- Covers a micro servo's gears, mounts it, and bears the output shaft and the idler pin's tip.
- Datum: x from the output axis towards the idler, z up from the mounting face, which is also the seam.
- Lower shell: 23.2 x 12.2 mm, x -6.0 to 17.2, with a 0.6 mm spigot, 21.1 x 10.1 mm, notched 1.7 mm each way at its corners to clear the cover's screw posts.
- Chassis: 2 mm screws at x -8.4 and 19.6.
- Four 1.0 mm thread-forming screws rise to z 4.2 at x -4.6 and 15.8, y ±4.7.
- Output: wheel radius 4.82 mm, z 5.0 to 9.0; 6.2 mm shoulder at z 9.73; 5.0 mm journal up to the horn at z 11.3. A 30° lug, radius 3.25 to 4.84, top z 9.88, must stop 95° each side of pointing away from the idler.
- Idler pin: 1.0 mm, x 6.0, tip z 10.2. Its gears reach radius 4.82 to z 4.65, then 1.92 to z 9.0.
- Another wheel on the output axis: radius 5.05, z 1.5 to 2.4.
- 0.147 N·m stall, 40 N on the journal; 50 °C; 200,000 yearly.

The output bore and the pin's socket set the last gear mesh, so one core forms both. That suits injection moulding in ABS, with the gear room opening downward.

A low box covers the wide wheels. Above it a tower of two lobes, 11.8 and 6.2 mm across, follows the output wheel and the pin, and ends at z 11.0, 0.3 mm under the horn.

The roof is 1.15 mm thick. Its 5.1 mm bore has 0.9 mm of plain length: 40 / (5.0 x 0.9) = 9 MPa at stall. The roof is 0.25 mm thinner over the lug's path. Two 20° blocks stop the lug; at stall they see about 38 MPa, so they are not for regular driving.

The pin enters its socket by 1.05 mm, with 0.02 mm of play.

The ears are 2.4 mm thick, with 2.1 mm holes slotted out to the tips. Pilot holes of 0.8 mm, 5 mm deep, take the case screws.

The part in CadQuery (millimetres):

```python
"""Top cover. Gear box with the two ears and the two-lobed tower.

X runs from the end of the case and Z from the servo's bottom: the brief's datum is at x 6.0, z 16.5 here.
"""

import math
import cadquery as cq

CASE_L, CASE_W, WALL, ROOF = 23.2, 12.2, 1.0, 1.15
DRAFT = 0.5
CORNER_R, EDGE_R, INNER_R = 0.6, 0.5, 0.3
EAR_Z = 16.5
BOX_Z = 23.3
TOWER_Z = 27.5
EAR_L, EAR_T, EAR_BREAK = 4.9, 2.4, 0.15
EAR_PITCH, EAR_HOLE_D, EAR_SLOT = 28.0, 2.1, 1.1  # 9 g chassis mount: two 2 mm screws, 28 apart
TOWER_R, LOBE_R, TOWER_WALL = 5.9, 3.1, 0.9
PANEL_RIM, PANEL_H = 0.7, 0.1  # the top of the box is dished inside a narrow rim
DIMPLE_X, DIMPLE_R, DIMPLE_H = 10.0, 0.8, 0.3
DECK_Z = 16.6
POST = 2.7
LEAD_IN = 0.3
CEILING_Z = TOWER_Z - ROOF
SCREW_INSET = 1.4
CLEAR_D, PILOT_D, PILOT_DEPTH = 1.15, 0.8, 5.0
SCREWS = [(x, side * (CASE_W / 2 - SCREW_INSET)) for x in (SCREW_INSET, CASE_L - SCREW_INSET) for side in (-1, 1)]
STAGE_4 = dict(module=0.4, pinion=7, wheel=23, shift=0.35, tips=(0.95, 0.9), backlash=0.04)
OUTPUT_X = 6.0
IDLER_X = OUTPUT_X + STAGE_4["module"] * (STAGE_4["pinion"] + STAGE_4["wheel"]) / 2
IDLER_FLOAT = 0.15
DECK_GAP, WHEEL_GAP, SPARE = 0.25, 0.35, 0.25  # a wheel stays clear of the next with all end play taken up and its rim rocking
FIRST_FACE, SECOND_FACE, THIRD_FACE, OUTPUT_FACE = 0.8, 0.9, 1.9, 4.0
FIRST_Z = DECK_Z + DECK_GAP
SECOND_Z = FIRST_Z + FIRST_FACE + WHEEL_GAP
THIRD_Z = SECOND_Z + SECOND_FACE + WHEEL_GAP
OUTPUT_Z = THIRD_Z + THIRD_FACE + WHEEL_GAP
THIRD_H = OUTPUT_Z + OUTPUT_FACE - THIRD_Z
PIN_D, PIN_L, PIN_Z = 1.0, 12.0, 14.7  # its length within 0.1; it is captive between two blind holes, so a light fit does
PIN_PLAY = 0.02
SOCKET_D = 2.2
WHEEL_ROOMS = [(OUTPUT_X, 5.25, THIRD_Z + SPARE), (IDLER_X, 5.2, OUTPUT_Z)]  # hollows in the cover's walls for the wide wheels: axis, radius, top
JOURNAL_D = 5.0
JOURNAL_RUN, THRUST_D = 0.1, 6.2
STOP_AT = 95
LUG_ANGLE, STOP_ANGLE, LUG_R, LUG_TRACK = 30, 20, 3.25, 0.25  # the lug's inner radius, and the depth of its track in the roof
SLOPE = math.tan(math.radians(DRAFT))


def polar(radius, degrees):
    return radius * math.cos(math.radians(degrees)), radius * math.sin(math.radians(degrees))


def cylinder(origin, radius, height):
    """An upright cylinder standing on origin."""
    return cq.Workplane("XY", origin=origin).circle(radius).extrude(height)


def cone(origin, bottom, top, height):
    """An upright cone standing on origin, with its bottom and top radii."""
    return cq.Workplane(obj=cq.Solid.makeCone(bottom, top, height, cq.Vector(*origin), cq.Vector(0, 0, 1)))


def sector(z, height, inner, outer, middle, angle, x=0.0):
    """A piece of a ring standing at height z, angle wide about the direction middle."""
    start, end = middle - angle / 2, middle + angle / 2
    return (
        cq.Workplane("XY", origin=(x, 0, z))
        .moveTo(*polar(inner, start))
        .threePointArc(polar(inner, middle), polar(inner, end))
        .lineTo(*polar(outer, end))
        .threePointArc(polar(outer, middle), polar(outer, start))
        .close()
        .extrude(height)
    )


tower_h, roof_z = TOWER_Z - BOX_Z + WALL / 2, BOX_Z - PANEL_H - ROOF
socket_z, stop_z = THIRD_Z + THIRD_H + IDLER_FLOAT, OUTPUT_Z + OUTPUT_FACE + SPARE
track_z, stop_face = CEILING_Z + LUG_TRACK, 180 - STOP_AT - LUG_ANGLE / 2

tower = (
    cone((OUTPUT_X, 0, TOWER_Z - tower_h), TOWER_R, TOWER_R - tower_h * SLOPE, tower_h)
    .union(cone((IDLER_X, 0, TOWER_Z - tower_h), LOBE_R, LOBE_R - tower_h * SLOPE, tower_h))
)
tower = tower.edges().filter(lambda e: e.geomType() != "CIRCLE" and abs(e.Center().y) > 1).fillet(CORNER_R)
tower = tower.faces(">Z").edges().fillet(EDGE_R)

# Box and ears
base = cq.Workplane("XY", origin=(CASE_L / 2, 0, EAR_Z))
box = base.rect(CASE_L, CASE_W).extrude(BOX_Z - EAR_Z, taper=DRAFT)
ears = base.rect(CASE_L + 2 * EAR_L, CASE_W).extrude(EAR_T, taper=DRAFT)
cover = box.union(ears)
cover = cover.edges().filter(lambda e: e.Center().z > EAR_Z + 0.1).fillet(EDGE_R)
panel = (
    cq.Workplane("XY", origin=(CASE_L / 2, 0, BOX_Z - PANEL_H))
    .rect(CASE_L - 2 * PANEL_RIM, CASE_W - 2 * PANEL_RIM)
    .extrude(PANEL_H)
    .edges("|Z")
    .fillet(INNER_R)
)
cover = cover.cut(panel).union(tower)
cover = cover.cut(cq.Workplane("XZ", origin=(DIMPLE_X, 0, TOWER_Z - DIMPLE_H + DIMPLE_R)).sphere(DIMPLE_R))

# Mounting holes, open to the tips
for side in (-1, 1):
    hole_x, tip_x = CASE_L / 2 + side * EAR_PITCH / 2, CASE_L / 2 + side * (CASE_L / 2 + EAR_L)
    slot = cq.Workplane("XY", origin=(hole_x + side * EAR_L / 2, 0, EAR_Z)).rect(EAR_L, EAR_SLOT).extrude(EAR_T)
    mouth = cq.Workplane("XY", origin=(tip_x, 0, EAR_Z)).polygon(4, EAR_SLOT + 2 * LEAD_IN).extrude(EAR_T)
    cover = cover.cut(cylinder((hole_x, 0, EAR_Z), EAR_HOLE_D / 2, EAR_T).union(slot).union(mouth))
    cover = cover.cut(
        cone(
            (hole_x, 0, EAR_Z + EAR_T - 2 * EAR_BREAK),
            EAR_HOLE_D / 2 - EAR_BREAK,
            EAR_HOLE_D / 2 + EAR_BREAK,
            2 * EAR_BREAK,
        )
    )

# Room for the gears
post_x, post_y = CASE_L / 2 - POST + 0.1, CASE_W / 2 - POST + 0.1
room_plan = (
    cq.Sketch()
    .rect(CASE_L - 2 * WALL, CASE_W - 2 * WALL)
    .rarray(CASE_L, CASE_W, 2, 2)
    .rect(2 * POST, 2 * POST, mode="s")
    .reset()
    .vertices(cq.selectors.BoxSelector((-post_x, -post_y, -1), (post_x, post_y, 1)))
    .fillet(POST - SCREW_INSET)
    .reset()
)
room = (
    cq.Workplane("XY", origin=(CASE_L / 2, 0, EAR_Z))
    .placeSketch(room_plan)
    .extrude(roof_z - EAR_Z, taper=DRAFT)
    .faces(">Z")
    .edges()
    .fillet(INNER_R)
)
lobe_r, lobe_h = TOWER_R - TOWER_WALL, track_z - roof_z
large_lobe = (
    cone((OUTPUT_X, 0, roof_z), lobe_r, lobe_r - lobe_h * SLOPE, lobe_h)
    .faces(">Z")
    .edges()
    .fillet(INNER_R / 2)
)
small_lobe = (
    cq.Workplane("XY", origin=(IDLER_X - LOBE_R / 2, 0, roof_z))
    .slot2D(LOBE_R + 2 * (LOBE_R - TOWER_WALL), 2 * (LOBE_R - TOWER_WALL))
    .extrude(CEILING_Z - roof_z, taper=DRAFT)
    .faces(">Z")
    .edges()
    .fillet(INNER_R)
)
cover = cover.cut(room).cut(large_lobe)
cover = cover.union(sector(CEILING_Z, LUG_TRACK, JOURNAL_D / 2, TOWER_R - WALL / 2, 0, 2 * stop_face, OUTPUT_X))
cover = cover.union(cylinder((OUTPUT_X, 0, CEILING_Z), THRUST_D / 2, LUG_TRACK))
cover = cover.cut(small_lobe)
for x, radius, top in WHEEL_ROOMS:
    cover = cover.cut(cone((x, 0, EAR_Z), radius, radius - (top - EAR_Z) * SLOPE, top - EAR_Z))
cover = cover.cut(cylinder((OUTPUT_X, 0, roof_z - 2 * INNER_R), TOWER_R - TOWER_WALL, 2 * INNER_R))

# Stops for the output's lug, and the boss that takes the idler pin
for side in (-1, 1):
    middle = side * (stop_face - STOP_ANGLE / 2)
    cover = cover.union(sector(stop_z, CEILING_Z - stop_z, LUG_R, TOWER_R - WALL / 2, middle, STOP_ANGLE, OUTPUT_X))
socket = (IDLER_X, 0, socket_z)
cover = (
    cover.union(cylinder(socket, SOCKET_D / 2, CEILING_Z - socket_z))
    .cut(cylinder(socket, (PIN_D + PIN_PLAY) / 2, PIN_Z + PIN_L + IDLER_FLOAT - socket_z))
    .cut(cone(socket, (PIN_D + LEAD_IN) / 2, PIN_D / 2, LEAD_IN / 2))
)

# Plain bearing of the output
bearing = (OUTPUT_X, 0, CEILING_Z)
cover = (
    cover.cut(cylinder(bearing, (JOURNAL_D + JOURNAL_RUN) / 2, ROOF))
    .cut(cone(bearing, JOURNAL_D / 2 + LEAD_IN, JOURNAL_D / 2, LEAD_IN))
)

# Pilot holes of the case screws
for x, y in SCREWS:
    cover = (
        cover.cut(cylinder((x, y, EAR_Z), PILOT_D / 2, PILOT_DEPTH))
        .cut(cone((x, y, EAR_Z), CLEAR_D / 2, PILOT_D / 2, LEAD_IN))
    )

result = cover
```
